- This is the moving platform of a robot head massager: six rods carry it, and a tool holder is clipped beneath.
- Datum: vertical axis and flat underside.
- Rod joints: three pairs, 120° apart. Ball centres are 60 mm from the axis measured square to each pair, 22 mm apart and 9.5 mm above the underside. A spacer, 7 mm across, bears 6 mm farther out; M3 bolts come from inside and reach 4 mm past it.
- The links lean up to 37° above their bolts.
- Tool holder: a flat rim, 142 mm outside and 122 mm inside, 3 mm thick. Spring clips open for 6 mm in all and reach 8 mm inward.
- Load: 38 N in each rod at the bottom of a straight stroke.
- One a year.

The clips set the ring: 3 mm thick to fill their mouth with the holder, and 10 mm wide to take their 8 mm reach. Three upright lugs, 34 mm wide, 12 mm high and 5.5 mm thick, take the bolts in brass inserts.

Above the bolts, each lug's inner face is cut back 3.5 mm to make room for the leaning links. A 45° boss remains round each insert, 8 mm across at the spacer.

The rim works hardest. Two balls at 38 N, 6 mm inside the rim's middle line, turn it by 456 N·mm. Midway between lugs that bends the 10 × 3 mm section by 456/(2 × sin 60°) = 263 N·mm, or 18 MPa if the ring stood alone; the clipped holder shares it. PETG is printed solid, underside down.

The model, in CadQuery:

```python
"""Platform ring."""

import cadquery as cq

PAIRS = (0, 120, 240)
BALL_PITCH = 22  # between the two balls of a lug
BALL_RISE = 6.5  # above the platform ring
INSERT_D = 4
RING_D, RING_BORE, RING_T = 142, 122, 3
LUG_W = 34
LUG_T = 5.5
LUG_OUT = 71.5
LUG_H = 12
LUG_HOLE = 4.5
LUG_RELIEF, LUG_SEAT_D = 3.5, 8  # above its bolts a lug's inner face falls back at 45 degrees from each spacer's seat, so that the links have their whole swing
LUG_IN = LUG_OUT - LUG_T


def lug_face():
    """On the inner face of a lug, at the height of its bolts, z away from the ring's middle"""
    return cq.Workplane("XZ", origin=(0, -LUG_IN, RING_T + BALL_RISE))


BOLTS = [(-BALL_PITCH / 2, 0), (BALL_PITCH / 2, 0)]


def lug_relief():
    """The room for the links' shanks above their bolts; it leaves a conical boss round each insert"""
    boss = cq.Solid.makeCone(LUG_SEAT_D / 2, LUG_SEAT_D / 2 + LUG_RELIEF, LUG_RELIEF)
    return (
        lug_face()
        .box(2 * BALL_PITCH, LUG_H, LUG_RELIEF, centered=(True, False, False))
        .pushPoints(BOLTS)
        .eachpoint(lambda loc: boss.moved(loc), True, combine="cut")
    )


lug = (
    cq.Workplane("XY", origin=(0, -(LUG_OUT - LUG_T / 2), 0))
    .box(LUG_W, LUG_T, RING_T + LUG_H, centered=(True, True, False))
    .edges("|Z")
    .fillet(0.6)
    .cut(lug_relief())
    .cut(lug_face().pushPoints(BOLTS).circle(INSERT_D / 2).extrude(LUG_HOLE))
)

ring = cq.Workplane("XY").circle(RING_D / 2).circle(RING_BORE / 2).extrude(RING_T)
for turn in PAIRS:
    ring = ring.union(lug.rotate((0, 0, 0), (0, 0, 1), turn))

result = ring
```
